This part is the pressure vessel and frame of a small double-acting air cylinder. Depths are from its front face.
- Piston: 15.92 mm diameter, 6.5 long, sealed for a 16 mm bore, travels 15.3 and stops on the far end.
- Collar: flange 18.85 diameter, its front at 2.6 and 1.65 thick; before it a nose of 10 diameter; behind it a 15.9 spigot to 7.3, whose O-ring seals on the bore between 5.2 and 6.5, and a stop face at 8.2. A DIN 472 19 x 1 circlip holds it from the front.
- Piston seal: never nearer the front than 9.7, nor nearer the rear than 27.4.
- Two M5 fittings on one side, at 8 and 28, on 8.2 mm gaskets; they enter 3.2 and are tightened to 1.2 N m.
- Four M3 cap screws on a 20 mm square, from either end, heads sunk.
- Proof pressure 1.5 MPa; millions of strokes.
- Room: 32 x 32 x 38 mm.
- 50,000 a year.

The outline can run the full length, so I extrude the section in 6063-T6, saw it, and machine the rest. Hard anodising lets the piston slide on the bore.

The stop face at 8.2, the travel and the piston put the blind floor at 30 mm. A 3.5 mm wall behind it makes the body 33.5 long. The section is 29 mm square with trimmed corners. Recesses between the ribs save metal and still leave 4.5 mm round the bore. A pad 9.6 wide carries the gaskets.

Above the bore there are 6.5 mm. I tap 3.6 of full thread, enough for 3.2 of entry, which leaves a 0.5 floor under the drilled hole. The 1.5 mm airways sit at 8.3 and 29.1, off the ports' middles, so that they open past the spigot and clear of the piston seal.

The 6.5 mm counterbores leave a web of 0.9 mm to the circlip groove.

The part in FreeCAD (millimetres):

```python
"""Body."""

import FreeCAD as App
import Part
from FreeCAD import Vector

M5, M5_PITCH, M5_CORE = 5, 0.8, 4.2
M5_MOUTH = 5.1
M5_LEAD = 1.5 * M5_PITCH  # of a bottoming tap, which needs as much again of drilled hole under its tip
LEAD = 0.3  # lead-in chamfer
BORE, STROKE = 16, 15
SIDE, CORNER_D = 29, 38
BODY_LENGTH = 18.5 + STROKE
RECESS_DEPTH, RECESS_FLOOR, RECESS_MOUTH = 2, 10.6, 16.2  # between the corner ribs
PAD_WIDTH = 9.6  # carries the ports
PROFILE_R = 0.5
MOUNT_PITCH, MOUNT_D, MOUNT_HEAD_D, MOUNT_HEAD_DEPTH = 20, 3.5, 6.5, 3.5  # for M3 cap screws
REAR_WALL = 3.5
BORE_DEPTH = BODY_LENGTH - REAR_WALL
SEAT_D, SEAT_DEPTH = 19, 4.3  # takes the collar's flange
BORE_RAMP_D, BORE_RAMP = 16.4, 0.5  # eases the seals into the bore
RING_GROOVE_D, RING_GROOVE_W, RING_LIP = 20, 1.1, 1.5  # for a DIN 472 19 x 1, the smallest whose lugs pass the collar's nose
PORTS = (8, BODY_LENGTH - 5.5)  # from the front face
BODY_TAPPED = 3.6 + M5_LEAD  # 3.6 of full thread, which leaves a floor of 0.5 over the bore; an ISO 16030 stud on its gasket enters 3.5 at most
AIRWAY_D, AIRWAY_SHIFT = 1.5, (0.3, 1.1)  # each drilling lies behind its port's middle, clear of the seals
COLLAR_AT = RING_LIP + RING_GROOVE_W


def revolved(*section):
    """Turns a half section, given as (diameter, z), about Z."""
    points = [Vector(d / 2, 0, z) for d, z in section]
    half = Part.Face(Part.makePolygon(points + points[:1]))
    return half.revolve(Vector(0, 0, 0), Vector(0, 0, 1), 360)


def turned(*contour):
    """All that lies between a contour and the axis."""
    return revolved((0, contour[0][1]), *contour, (0, contour[-1][1]))


def groove(floor_d, rim_d, z, width):
    """A ring groove from z upward."""
    return revolved((floor_d, z), (rim_d, z), (rim_d, z + width), (floor_d, z + width))


def air_port(tapped):
    """The room of an M5 x 0.8 port under z = 0, tapped so deep at the tap's tip."""
    return turned((M5_MOUTH, 0), (M5, (M5 - M5_MOUTH) / 2), (M5, -tapped), (M5_CORE, -tapped), (M5_CORE, -tapped - M5_LEAD))


def extruded(*outline):
    """A prism over the length of the body."""
    points = [Vector(x, y, 0) for x, y in outline]
    return Part.Face(Part.makePolygon(points + points[:1])).extrude(Vector(0, 0, -BODY_LENGTH))


def body_profile():
    """The extruded section: four corner ribs, a recess in each side, and the port pad in the upper one."""
    rim, floor = SIDE / 2, SIDE / 2 - RECESS_DEPTH
    profile = Part.makeBox(SIDE, SIDE, BODY_LENGTH, Vector(-SIDE / 2, -SIDE / 2, -BODY_LENGTH))
    profile = profile.common(Part.makeCylinder(CORNER_D / 2, BODY_LENGTH, Vector(0, 0, -BODY_LENGTH)))
    recess = extruded((-RECESS_FLOOR / 2, floor), (RECESS_FLOOR / 2, floor), (RECESS_MOUTH / 2, rim), (-RECESS_MOUTH / 2, rim))
    for angle in (0, 90, 180, 270):
        profile = profile.cut(recess.rotated(Vector(0, 0, 0), Vector(0, 0, 1), angle))
    pad = extruded((-RECESS_FLOOR / 2, floor), (RECESS_FLOOR / 2, floor), (PAD_WIDTH / 2, rim), (-PAD_WIDTH / 2, rim))
    profile = profile.fuse(pad).removeSplitter()
    corners = [e for e in profile.Edges if abs(e.CenterOfMass.z + BODY_LENGTH / 2) < 0.01]
    return profile.makeFillet(PROFILE_R, corners)


BODY_BORE = [(SEAT_D + 2 * LEAD, 0), (SEAT_D, -LEAD), (SEAT_D, -SEAT_DEPTH), (BORE_RAMP_D, -SEAT_DEPTH), (BORE, -SEAT_DEPTH - BORE_RAMP), (BORE, -BORE_DEPTH)]

body = body_profile()
port = air_port(BODY_TAPPED).rotated(Vector(0, 0, 0), Vector(1, 0, 0), -90)

body = body.cut(turned(*BODY_BORE))
body = body.cut(groove(RING_GROOVE_D, BORE, -COLLAR_AT, RING_GROOVE_W))

for z, inward in ((0, Vector(0, 0, -1)), (-BODY_LENGTH, Vector(0, 0, 1))):
    for x in (-MOUNT_PITCH / 2, MOUNT_PITCH / 2):
        for y in (-MOUNT_PITCH / 2, MOUNT_PITCH / 2):
            body = body.cut(Part.makeCylinder(MOUNT_D / 2, BODY_LENGTH / 2, Vector(x, y, z), inward))
            body = body.cut(Part.makeCylinder(MOUNT_HEAD_D / 2, MOUNT_HEAD_DEPTH, Vector(x, y, z), inward))

for at, shift in zip(PORTS, AIRWAY_SHIFT):
    body = body.cut(port.translated(Vector(0, SIDE / 2, -at)))
    body = body.cut(Part.makeCylinder(AIRWAY_D / 2, SIDE / 2, Vector(0, SIDE / 2, -at - shift), Vector(0, -1, 0)))

result = body
Part.show(result)
```
